Job: close the rear half of a mobile robot's base, 644 x 460 mm with R95 corners, and carry its main switch and charge socket. Datum: base centre on the floor; the closed end faces -y.

M5 threads to fix it to
- End, in a plane at y = -228.5: x ±205, heights 124 and 217; x ±103, height 64.
- Sides, at x = ±320.5: y = -16, heights 124 and 217.

To keep clear
- Lamps shine out above height 234.5.
- Castor wheels, 100 high, swing 87 mm round (±222, -154), past the base's outline.
- Scanners look out sideways below 106, and to the rear, at the middle, below 41.
- Drop sensors, round x ±170, look out and down to the rear, below 104 where they pass the cover.
- A matching cover closes the other half from y = 1.

Switch: snap-in, 19.2 x 12.9 opening at x = 95, height 185. Socket: M8 thread at x = 60, same height. Indoor use, with knocks from feet. Yearly need: 20.

One strip of 1.5 mm 5052 sheet wraps the end and both sides. It is laser-cut flat with all its openings, rolled to R95 at two corners and powder coated. At 20 a year this needs no forming tool of its own.

The main band runs from height 107 to 234: above the castor wheels, the side scanners' view and the drop sensors' beams, and just below the lamps. In the middle an apron, 240 mm wide, drops to 45. The castors swing in to x = 135, so its edges at 120 pass between them, and the rear scanner sees out below it. Left square, its two lower corners could cut, at ankle height on a moving robot. They are therefore rounded to R5 in the flat blank, and the edges are deburred before coating.

Rolled corners vary in developed length, so the ten holes are 6.6 mm for M5 screws, whose button heads still cover them. The sides stop 1 mm short of the middle, which leaves a 2 mm seam to the other cover. The switch opening is 19.2 x 12.9 mm, and the socket's hole is 8.2 mm.

CAD program (OpenSCAD, mm):

```openscad
// Rear skirt. z = 0 is the main band's lower edge, 107 above the floor.

$fn = 96;

BASE_W = 644;
BASE_D = 460;
BASE_R = 95;
COVER_T = 1.5;
SKIRT_Z = 107;
SKIRT_TOP = 234;
SKIRT_SEAM = 2;
APRON_Z = 45;
APRON_R = 5;
SKIRT_SCREW_X = 205;
SEAM_SCREW_Y = 16;
SKIRT_SCREW_Z = [124, 217];
APRON_SCREW_X = 103;
APRON_SCREW_Z = 64;
// x and height with the closed end facing +y; the cuts below reverse x
ROCKER_AT = [-95, 185];
JACK_AT = [-60, 185];
INNER_Y = BASE_D / 2 - COVER_T;
BELLY_W = 240;
CLEAR_6 = 6.6;
SIDES = [1, -1];
eps = 1;

module base_outline(inset = 0) {
    hull()
        for (x = SIDES, y = SIDES)
            translate([x * (BASE_W / 2 - BASE_R), y * (BASE_D / 2 - BASE_R)])
                circle(BASE_R - inset, $fn = 360);
}

module band() {
    linear_extrude(SKIRT_TOP - SKIRT_Z)
        intersection() {
            difference() {
                base_outline();
                base_outline(COVER_T);
            }
            translate([-BASE_W, -SKIRT_SEAM / 2 - BASE_D])
                square([2 * BASE_W, BASE_D]);
        }
}

module apron() {
    translate([0, -INNER_Y, 0])
        rotate([90, 0, 0])
            linear_extrude(COVER_T)
                hull() {
                    // the apron's lower corners, at ankle height
                    for (s = SIDES)
                        translate([s * (BELLY_W / 2 - APRON_R), APRON_Z - SKIRT_Z + APRON_R])
                            circle(APRON_R);
                    translate([-BELLY_W / 2, -eps])
                        square([BELLY_W, 2 * eps]);
                }
}

// A hole through the long wall, at x and a height above the floor.
module front_hole(x, z, d) {
    translate([x, -BASE_D / 2, z - SKIRT_Z])
        rotate([90, 0, 0])
            cylinder(h = 4 * COVER_T, d = d, center = true);
}

// A hole through an end wall, beside the seam.
module side_hole(s, z, d) {
    translate([s * BASE_W / 2, -SEAM_SCREW_Y, z - SKIRT_Z])
        rotate([0, 90, 0])
            cylinder(h = 4 * COVER_T, d = d, center = true);
}

difference() {
    union() {
        band();
        apron();
    }

    // wide, for the play across the rolled corners
    for (s = SIDES) {
        for (z = SKIRT_SCREW_Z) {
            front_hole(s * SKIRT_SCREW_X, z, CLEAR_6);
            side_hole(s, z, CLEAR_6);
        }
        front_hole(s * APRON_SCREW_X, APRON_SCREW_Z, CLEAR_6);
    }

    // main switch and charge socket
    translate([-ROCKER_AT[0], -BASE_D / 2, ROCKER_AT[1] - SKIRT_Z])
        cube([19.2, 4 * COVER_T, 12.9], center = true);
    front_hole(-JACK_AT[0], JACK_AT[1], 8.2);
}
```
